This is the air cylinder of a small valve, fed with up to 8.2 bar through a 10-32 UNF fitting that reaches 4.5 mm in; it must swivel a full turn to aim that fitting, weigh little and stay within 35 mm across. Heights are from its underside, which rests on a shoulder round a 14.92 mm shaft that ends at 21 mm; a 14.5 × 1.2 O-ring seals the shaft, and a washer of 21 mm outside, a wave washer and a circlip with its underside at 14.4 mm, 1.4 mm of stack in all, hold the cylinder down. A 26.85 mm piston, 5 mm thick, with a 1.8 mm O-ring in a 23.8 mm groove, moves its underside from 22.5 to 23.8 mm, and an M29 × 0.75 cap closes the top at 36.7 mm. Yearly need: 5,000.

The washer stack sets the floor at 13 mm, thick enough to hold the air port. I turn the cylinder from 6061-T6 for low mass and anodise it for wear. Bores and thread are cut in one chucking, so the piston runs true to the shaft.

The 27 mm bore squeezes the piston's 1.8 mm ring into 1.6 mm, a ninth. With 31.5 mm outside, the wall is 2.25 mm, and 1.5 mm beside the port's flat, where 8.2 bar gives only 7.4 MPa of hoop stress. The thread's 28.2 mm core lets the piston's O-ring pass untouched, and a taper leads it into the bore.

The port sits on a milled flat, 7.2 mm up. A 1.2 mm riser starts behind its thread, where the fitting can't cover it. The riser comes up under the 21 mm washer, so a shallow 3 mm well leads the air out past its rim.

The shaft's O-ring lies in a 16.9 mm recess in the floor.

The model, in CadQuery:

```python
"""Cylinder."""

import math
import cadquery as cq

EDGE = 0.3  # broken edges
DRILL_POINT = 118
UNF10_D = 4.83
UNF10_DRILL = 4.05
SWIVEL_GROOVE_W = 1.6
ACTUATOR_D, ACTUATOR_R, CYLINDER_L, SEAM_EDGE = 31.5, 3.4, 36.7, 0.2
CYLINDER_BORE, FLOOR_AT, SWIVEL_BORE, SWIVEL_RECESS_D = 27, 13, 15, 16.9
CAP_THREAD_D = 29
CAP_CORE_D = 28.2
RELIEF_W = 1.8
CYLINDER_RELIEF_D, CYLINDER_RELIEF_AT, BORE_LEAD_L = 29.2, 29, 1.3
FLAT_Y, FLAT_L, AIR_AT, AIR_THREAD_L, AIR_DRILL_L = 15, 15, 7.2, 4.5, 6.2  # air inlet
RISER_D = 1.2  # from the air inlet to the piston
RISER_Y = FLAT_Y - AIR_THREAD_L - RISER_D / 2  # behind the thread, where no fitting covers it
WELL_D, WELL_Y, WELL_L = 3, 11.2, 1.5  # leads the riser out from under the swivel washer


def half_section(*corners):
    """Half the section of a turned piece, from (diameter, height) pairs."""
    return cq.Workplane("XZ").polyline([(d / 2, z) for d, z in corners]).close()


def rise(d, angle):
    """Height of a cone that widens by d, at this angle to the face."""
    return d / 2 * math.tan(math.radians(angle))


def drilled(d, depth):
    """A blind hole with the drill's point, along -z."""
    return half_section(
        (0, 1), (d, 1), (d, -depth), (0, -depth - rise(d, 90 - DRILL_POINT / 2))
    ).revolve(360, (0, 0, 0), (0, 1, 0))


relief, thread_at = CYLINDER_RELIEF_AT, CYLINDER_RELIEF_AT + RELIEF_W
groove_at = FLOOR_AT - SWIVEL_GROOVE_W
cylinder = (
    half_section(
        (SWIVEL_BORE + 2 * EDGE, 0), (ACTUATOR_D, 0),
        (ACTUATOR_D, CYLINDER_L - SEAM_EDGE), (ACTUATOR_D - 2 * SEAM_EDGE, CYLINDER_L),
        (CAP_THREAD_D, CYLINDER_L), (CAP_THREAD_D, thread_at),
        (CYLINDER_RELIEF_D, thread_at), (CYLINDER_RELIEF_D, relief),
        (CAP_CORE_D, relief), (CYLINDER_BORE, relief - BORE_LEAD_L),
        (CYLINDER_BORE, FLOOR_AT), (SWIVEL_RECESS_D + 2 * EDGE, FLOOR_AT),
        (SWIVEL_RECESS_D, FLOOR_AT - EDGE), (SWIVEL_RECESS_D, groove_at),
        (SWIVEL_BORE, groove_at), (SWIVEL_BORE, EDGE),
    )
    .revolve(360, (0, 0, 0), (0, 1, 0))
    .faces("<Z").edges(cq.selectors.RadiusNthSelector(-1)).fillet(ACTUATOR_R)
)

flat = cq.Workplane("XY", origin=(0, FLAT_Y, 0)).box(
    ACTUATOR_D, ACTUATOR_D, FLAT_L, centered=(True, False, False)
)

result = (
    cylinder.cut(flat)
    .copyWorkplane(cq.Workplane("ZX", origin=(0, FLAT_Y, AIR_AT)))
    .cboreHole(UNF10_DRILL, UNF10_D, AIR_THREAD_L, AIR_DRILL_L)  # air inlet, 10-32 UNF
    .copyWorkplane(cq.Workplane("XY", origin=(0, RISER_Y, FLOOR_AT)))
    .hole(RISER_D, FLOOR_AT - AIR_AT)
    .cut(drilled(WELL_D, WELL_L).translate((0, WELL_Y, FLOOR_AT)))
)
```
